Under the circuit board of a mains power supply lies an earthed steel floor. This part keeps the two apart electrically. Datum: x back from the case's front face, y left of the middle (mm).

- Board: x 32–181.5, y ±30.5. Its soldered leads end 1.8 above the steel and may carry 420 V.
- Floor: flat over y ±31.3, ending at x 182.1.
- Four standoffs, 5.4 across, at x 37.2 and 175, y ±26.
- Three thermal pads, 8 along x and 12 along y, must touch bare steel at (154.6, −23.15), (154.6, −3.85) and (177.8, 0.2). Only 12 V parts lie above them.
- A key in the server's bay enters through a floor notch at x 174 to the rear end, y −15.3 to −11.3.
- Flame-resistant, up to 70 °C, and fixed before the board goes in.
- 200,000 a year.

With 1.8 mm of air, one long lead or a bent board could reach the steel, so a solid sheet has to lie between. Flame-retardant polycarbonate film, 0.25 thick and self-adhesive, takes little of that gap. A steel-rule die cuts it flat.

It measures 150.5 × 62.4, which passes the board's sides by 0.7 and its front by 1, and still lies on the flat of the floor. The standoff holes are 6 across, for 0.3 of play all round.

Two windows serve the three pads, with about 0.6 round them. The first takes both pads at x 154.6 and runs out to the right edge, since the strip left there would be only 1.5 wide and would tear. The second is open to the rear. The notch for the bay's key is cut out as well, with nearly 5 of film left beside it.

The part in CadQuery (millimetres):

```python
"""Lower film."""

import cadquery as cq

LENGTH = 183
WIDTH = 68
SIDE = WIDTH / 2
BAY_KEY = (174, LENGTH + 1, -15.3, -11.3)  # notch in the floor for the bay's key, which stops a unit that is upside down
BOARD_REAR = 181.5
BOARD_SCREWS = [(x, y) for x in (37.2, 175) for y in (-26, 26)]
STANDOFF_D = 5.4
FILM = 0.25
LOWER_FILM = (31, BOARD_REAR, 62.4)
PAD_WINDOWS = [(150, 159.2, -SIDE, 2.8), (173.2, LENGTH, -6.4, 6.8)]


def patch(x0, x1, y0, y1, radius):
    """A rectangle of film with round corners."""
    return (
        cq.Workplane("XY")
        .moveTo((x0 + x1) / 2, (y0 + y1) / 2)
        .rect(x1 - x0, y1 - y0)
        .extrude(FILM)
        .edges("|Z")
        .fillet(radius)
    )


def film(start, end, wide, holes=(), notches=()):
    sheet = patch(start, end, -wide / 2, wide / 2, 2)
    if holes:
        sheet = sheet.cut(
            cq.Workplane("XY").pushPoints(holes).circle(STANDOFF_D / 2 + 0.3).extrude(FILM)
        )
    for notch in notches:
        sheet = sheet.cut(patch(*notch, 1))
    return sheet


result = film(*LOWER_FILM, BOARD_SCREWS, [*PAD_WINDOWS, BAY_KEY])
```
